In a delta robot each forearm ends in an open socket that a spring holds on a steel ball. This part is the bearing surface between them.

- Ball: hardened stainless, 15.9 mm. Datum: its centre.
- Socket: bore 19, from a face 1 mm behind the datum to a floor 9.5 behind it, with a 4 mm corner radius at the floor. The metal round the mouth is at least 23 across.
- The spring presses the ball in with 250 N, always along the ball's neck.
- The forearm pulls and pushes at right angles to the socket's bore, with up to 920 N. The ball must stay seated even without friction.
- In a crash the ball must ride out without breaking the rim.
- The ball's neck swings 45° to either side, so no more than half the ball may be wrapped.
- No oil or grease: goods pass below.
- 1200 a year, replaceable.

The joint must run dry, so the cup is of PTFE-filled phenolic laminate. At 920 N along the forearm the ball bears on about 68 mm² of projected area, which is 14 MPa.

The hollow is a sphere of 16 that ends 2.1 inside the mouth and runs on as a tangent cone of 15°. The cone sets the holding force: with the neck in line with the cup it is 250/tan 15° = 933 N without friction, above the 920 asked. But the spring pulls along the neck, and at 45° of swing only 250 × cos 60°/sin 15° = 483 N is left: the joint misses the need there by 437 N. A spring of 480 N would hold 927 N at 45°. The cup would then bear up to (920 + 480 × sin 45°)/68 = 19 MPa, and the ball would ride out at about 2900 N instead of 1500. Reducer and forearm as drawn do not bear that: on the upper arm of 330 mm one forearm brings 2900 × 0.33 = 957 N m, where the reducer takes 500 in an emergency stop, and the forearm's 16 × 12 carbon tube, 850 between the balls, buckles at about 3000 N (at 100 GPa) while the spring already bows it. So the stronger spring must come together with a reducer that takes 1000 N m and a forearm tube of 20 × 16, which buckles at about 6300 N; stud and rim must be tried at 2900 N. The spring link must grow too: no coil spring that gives 480 N, and 8 mm more travel as the ball rides out, fits its bore of 14.5. A cone of 9° would hold 250 × cos 54°/sin 9° = 939 N at 45° with the spring of 250 N, but at a friction of about 0.1 the ball would ride out only above 4000 N, after the forearm has buckled. The other way is to keep spring and cone, and have the controller limit the force along a forearm as it swings, down to 480 N at 45°. That eases the need of 920 N and costs acceleration at the edge of the work space. Neither way lies within this brief, so the lead engineer must choose between them before the joint is built; the cup is the same for both. The cone also gives the ball a smooth way out, where a sharp edge would chip. The mouth lies in the plane of the ball's centre, so exactly half is wrapped.

Outside, the cup is 19.08 for a press fit in the bore of 19. A rim of 23 × 1 rests on the socket's face. The 4.1 mm chamfer at the back clears the corner radius of 4: the edges of a 3 mm chamfer would run into the metal by about 0.15, and hold the rim off the face unless the laminate is crushed.

The outside is turned; a ball mill sinks the hollow.

The model, in CadQuery:

```python
"""Ball cup. Of a PTFE-filled bearing laminate. The sphere runs out in a tangent cone: the ball bears 2 inside the lip, and rides out on the cone in a crash."""

from math import cos, radians, sin
import cadquery as cq

BALL_D = 16
CUP_D = 19
CUP_DEPTH = 9.5
CUP_CHAMFER = 4.1  # clears the corner radius of 4 at the floor of the socket's bore
CUP_RIM, CUP_RIM_T = 23, 1
CUP_RAMP = 15  # with the neck in line with the cup, the spring's 250 N hold 933 N along a forearm without friction, but at 45 degrees of swing only 483 N; in a crash the ball rides out at about 1500 N


def on_ball(angle):
    """Point (r, z) of the ball's half section, at an angle above the rim's plane."""
    return BALL_D / 2 * cos(radians(angle)), BALL_D / 2 * sin(radians(angle))


cup_blank = (
    cq.Workplane("XY")
    .circle(CUP_D / 2 + 0.04)
    .extrude(CUP_DEPTH)
    .faces(">Z")
    .edges()
    .chamfer(CUP_CHAMFER)
    .union(cq.Workplane("XY").circle(CUP_RIM / 2).extrude(CUP_RIM_T))
)

cup_hollow = (
    cq.Workplane("XZ")
    .moveTo(0, BALL_D / 2)
    .threePointArc(on_ball((90 + CUP_RAMP) / 2), on_ball(CUP_RAMP))
    .lineTo(BALL_D / 2 / cos(radians(CUP_RAMP)), 0)
    .lineTo(0, 0)
    .close()
    .revolve(360, (0, 0, 0), (0, 1, 0))
)

result = cup_blank.cut(cup_hollow)
```
